The torso of a household robot turns in a well at the front of its base. The well is part of a white band and has a bonded seam across it. This part gives the well a dark, clean inner face and covers the seam.

From the torso's vertical axis and the well's floor, with left and right as seen from the front:
- The well is a half circle of 86 mm radius behind the axis. Its straight sides run to the front face, 80 mm ahead. The floor's corner has a 22 mm radius. The torso comes up through a hole of 65 mm radius in the floor. The seam runs from front to rear, 14 mm right of the axis.
- A deck lies over it, underside 90 mm up, with an opening of 84 mm radius. The faces should line up.
- A clamp of 65.5 mm radius turns ±90° from 5.5 to 22.5 mm up.
- A driver must pass from the rear to a screw 62 mm left of the axis and 14 mm up.
- No load but wiping and knocks.
- Five a year.

A U-shaped wall that curves in at its foot would need a forming tool in sheet. At five a year it is printed in PA12, then filled and painted black.

The outside follows the well with 0.5 mm left for glue. The inside has a radius of 84 mm, in line with the deck's opening, so the wall is 1.5 mm thick. It relies on the band behind it for stiffness.

The foot follows the 22 mm corner and runs on as a floor, 1.5 mm thick. The torso comes up through an opening of 65 mm radius, the same as in the well's floor, and the clamp turns 3.5 mm above the liner's floor. The top is drawn 0.5 mm below the deck, so that the deck rests on its own supports and not on the liner. At the front the liner stops 4 mm behind the band's face. An 8 mm hole through the rear wall lets a driver reach the clamp screw.

The floor is there to cover the seam. A foot that stopped at 70 mm radius and was open to the front would leave 16.5 mm of seam bare ahead of the torso, and 5 mm behind it. The seam's last 4 mm, between the liner and the band's face, stay bare. The band's designer is asked to have them filled flush and painted white with that face before the liner is glued in.

Printed PA12 strays by about 0.3%: 0.5 mm in the well's width of 172 mm, and 0.3 mm in its depth of 90 mm. The band is printed too, so at worst the two lose 1 mm of width and 0.6 mm of height between them. With 0.05 mm for glue and 0.2 mm under the deck, the liner could jam or carry the deck. The 0.5 mm on each side takes up the whole 1 mm. In height there is 0.5 mm under the liner and 0.5 mm above it, so a liner pressed right down still lies 0.4 mm below the deck.

A black gap-filling glue takes up what is left. While it is wet, the liner is pressed right down and its opening is set in line with the hole in the well's floor, which brings its face in line with the deck's opening. Each liner is tried dry in its band before it is painted, and sanded wherever it binds, until it goes right down.

CAD program (CadQuery, mm):

```python
"""Notch liner. The origin is on the ground under the middle of the base, with the front toward -Y: the torso's axis is at x -110, y -235, and the well's floor at z 446."""

import cadquery as cq

TORSO_X, TORSO_Y, TORSO_Z = -110, -235, 460  # the torso's vertical axis, and the height of the joint that the clamp holds

BASE_W = 556
BASE_L = 630
BASE_R = 90
DECK_Z = 540
DECK_T = 4
NOTCH_R, NOTCH_Z, NOTCH_CORNER, LINER_T = 86, 446, 22, 2
LINER_GAP = 0.5  # for glue behind and under the liner, and free under the deck: takes up what printed liner and band stray
CLAMP_SCREW_IN = 1.5
LARGE_R = 63.5

# from under the deck a driver reaches the rear screw of the clamp in the well
clamp_access = (
    cq.Workplane("XZ", origin=(TORSO_X - LARGE_R + CLAMP_SCREW_IN, TORSO_Y + NOTCH_R + 10, TORSO_Z))
    .circle(8 / 2)
    .extrude(NOTCH_R)
)


def base_block(inset, z, height):
    return (
        cq.Workplane("XY", origin=(0, 0, z))
        .rect(BASE_W - 2 * inset, BASE_L - 2 * inset)
        .extrude(height)
        .edges("|Z")
        .fillet(BASE_R - inset)
    )


def notch_room(grow):
    """The well in which the torso stands, open to the front."""
    return (
        cq.Workplane("XY", origin=(TORSO_X, TORSO_Y - NOTCH_R, NOTCH_Z - grow))
        .slot2D(2 * NOTCH_R + 2 * (NOTCH_R + grow), 2 * (NOTCH_R + grow), 90)
        .extrude(DECK_Z - NOTCH_Z + 10)
        .faces("<Z")
        .edges()
        .fillet(NOTCH_CORNER + grow)
    )


# the same as the hole in the well's floor, so that the seam is covered up to its edge
floor_hole = (
    cq.Workplane("XY", origin=(TORSO_X, TORSO_Y, NOTCH_Z))
    .circle(LARGE_R + 1.5)
    .extrude(NOTCH_CORNER)
)

liner = (
    base_block(4, NOTCH_Z, DECK_Z - DECK_T - NOTCH_Z - LINER_GAP)
    .intersect(notch_room(-LINER_GAP))
    .cut(notch_room(-LINER_T))
    .cut(floor_hole)
    .cut(clamp_access)
)

result = liner
```
